Five of these stand inside the rotating rim of a boat thruster, 72° apart, and point inward. The rim's seat has a 170 mm radius and is 127 mm long. From its middle, M6 threads for countersunk screws lie at ±31° and ±39 mm, and a 4 mm dowel at +46 mm, toward the inlet, stands 2.7 mm proud. Fixed lips of 167 mm inner radius begin at ±67 mm. The middle must stay open for at least 45 mm. At the quay the rim turns at 890 rpm, clockwise seen from the inlet, and water passes at 6.4 m/s; each blade then takes 720 N of thrust and 41 N m. Top speed is 1,200 rpm. It must also push astern, survive driftwood in salt water, and come out without its neighbours. 600 a year.

At 890 rpm the water advances 0.43 m per turn. A constant pitch of 680 mm meets it at about 12° at 115 mm radius. The outline is symmetric fore and aft for astern running, with a flat back and an arched front. The tip ends at 27 mm radius, which leaves 54 mm open.

Investment casting gives this twist without milling. A356 bends under a strike rather than snapping, and powder coating keeps the sea off.

The root is 14 mm thick and about 190 mm long. Thrust and torque together make 800 N, 50 mm from the root, or roughly 14 MPa. Spin presses the foot onto its seat, so the screws mainly keep thrust and torque from sliding it.

The foot is 130 mm long and 6 mm thick, with 2.8 mm left under each screw's cone. Its sides are parallel, so that it can move straight inward past its neighbours. At 193.15 mm apart they would leave only 0.05 mm free on each side. Two coats of powder, about 0.08 mm each, need 0.16 mm there, so a coated blade would jam by 0.11 mm. Before coating, the sides are therefore milled to 192.5 mm apart; with both coats on, this leaves about 0.2 mm free on each side. The off-centre dowel hole lets it seat one way only.

The part in CadQuery (millimetres):

```python
"""Blade."""

from math import atan2, cos, hypot, pi, radians, sin
import cadquery as cq

CLEARANCE = {4: 4.5, 5: 5.5, 6: 6.6, 8: 9.0}
RIM = {4: 0.3, 5: 0.3, 6: 0.3, 8: 0.4}  # straight rim of a DIN 7991 head
DRILL_POINT = 0.3  # of the diameter, at 118 degrees
SINK = 0.2  # countersunk heads lie this far under the face
BORE_R = 164
ROTOR_IN_R = 170
BLADES = 5
FOOT_HALF, FOOT_ROUND, FOOT_GAP, FOOT_LAND = 65, 4, 0.2, 0.15
FOOT_HALF_W = (BORE_R + FOOT_LAND) * sin(radians(180 / BLADES - FOOT_GAP / 2))  # parallel sides, milled before coating, so that one coated blade lifts out alone
BLADE_SCREW_ANGLE, BLADE_SCREW_Z = 31, 39
DOWEL_D = 4
DOWEL_Z = 46
DOWEL_PROUD = 2.7
DOWEL_PLAY = 0.2
BLADE_PITCH, BLADE_EDGE, ROOT_ROUND = 680, 2, 3
BLADE_ROWS = [(27, 7, 0.5), (28, 12, 1.5), (30, 18, 3), (34, 25.5, 5), (40, 34, 7), (48, 42.5, 8.5), (59, 51.5, 10),
              (73, 59.5, 11), (90, 66, 11.5), (108, 71, 12), (128, 76, 12), (148, 80, 12), (170, 83, 12)]


def turned(*points):
    """A closed (r, z) outline revolved about Z."""
    return cq.Workplane("XZ").polyline(points).close().revolve(360, (0, 0), (0, 1))


def blind(d, depth):
    """A plain hole that goes down from z = 0 and ends in the drill's point."""
    return turned((0, 1), (d / 2, 1), (d / 2, -depth), (0, -depth - DRILL_POINT * d))


def countersink_d(size, sink=SINK):
    return 2 * (size + RIM[size] + sink)


def countersunk(size, depth, sink=SINK):
    """A clearance hole with a 90 degree seat for a DIN 7991 head, going down from z = 0."""
    mouth, bore = countersink_d(size, sink) / 2, CLEARANCE[size] / 2
    return turned((0, 1), (mouth + 1, 1), (bore, bore - mouth), (bore, -depth), (0, -depth))


def radial(r, angle, z, inward=True):
    """A place on a cylinder about Z, its own z pointing to the axis or away from it."""
    return (
        cq.Location((0, 0, 0), (0, 0, 1), angle)
        * cq.Location((r, 0, z))
        * cq.Location((0, 0, 0), (0, 1, 0), -90 if inward else 90)
    )


def blade_screws(r):
    return [radial(r, 90 + a, z) for a in (-BLADE_SCREW_ANGLE, BLADE_SCREW_ANGLE) for z in (-BLADE_SCREW_Z, BLADE_SCREW_Z)]


def dowel(r, inward=True):
    return radial(r, 90, DOWEL_Z, inward)


def helicoid(x, y):
    """Height of the blade's flat back: a screw surface of constant pitch."""
    return BLADE_PITCH * atan2(x, y) / (2 * pi)


def blade_section(y, half, arch):
    """A flat back and an arched front, joined by round edges; the arch is measured square to the screw surface."""
    points = []
    for k in range(12, 36):
        u, side = sin(k * pi / 12), cos(k * pi / 12)
        x = half * sin(u * pi / 2) * 0.35 + half * u * 0.65
        steep = hypot(1, BLADE_PITCH / (2 * pi * hypot(x, y)))
        body = arch * (1 - (x / half) ** 2) * (side < 0)
        points.append(cq.Vector(x, y, helicoid(x, y) + steep * (body - side * BLADE_EDGE / 2 * (2 - side**2))))
    return cq.Wire.assembleEdges([cq.Edge.makeSpline(points, periodic=True, parameters=list(range(25)))])


def blade_blank():
    """Blade and foot, cast and milled at the sides; the middle of the foot lies on +Y."""
    half_angle = 180 / BLADES - FOOT_GAP / 2
    outline = (
        cq.Sketch()
        .push([((BORE_R + ROTOR_IN_R) / 2, 0)])
        .rect(ROTOR_IN_R - BORE_R, 2 * FOOT_HALF)
        .reset()
        .vertices("<X")
        .fillet(FOOT_ROUND)
        .reset()
    )
    foot = (
        cq.Workplane("YZ")
        .placeSketch(outline)
        .revolve(2 * half_angle, (0, 0), (0, 1))
        .rotate((0, 0, 0), (0, 0, 1), -half_angle)
    )
    blade = (
        cq.Workplane(obj=cq.Solid.makeLoft([blade_section(*row) for row in BLADE_ROWS]))
        .intersect(cq.Workplane().cylinder(4 * FOOT_HALF, (BORE_R + ROTOR_IN_R) / 2))
        .union(foot)
    )
    root = max(blade.edges("%BSPLINE").vals(), key=lambda e: e.Length())
    return (
        blade.newObject([root])
        .fillet(ROOT_ROUND)
        .intersect(cq.Workplane().box(2 * FOOT_HALF_W, 4 * ROTOR_IN_R, 4 * FOOT_HALF))
    )


blade = blade_blank()
for place in blade_screws(BORE_R):
    blade = blade.cut(countersunk(6, 10).val().moved(place))
blade = blade.cut(blind(DOWEL_D + DOWEL_PLAY, DOWEL_PROUD + DOWEL_PLAY).val().moved(dowel(ROTOR_IN_R, inward=False)))

result = blade
```
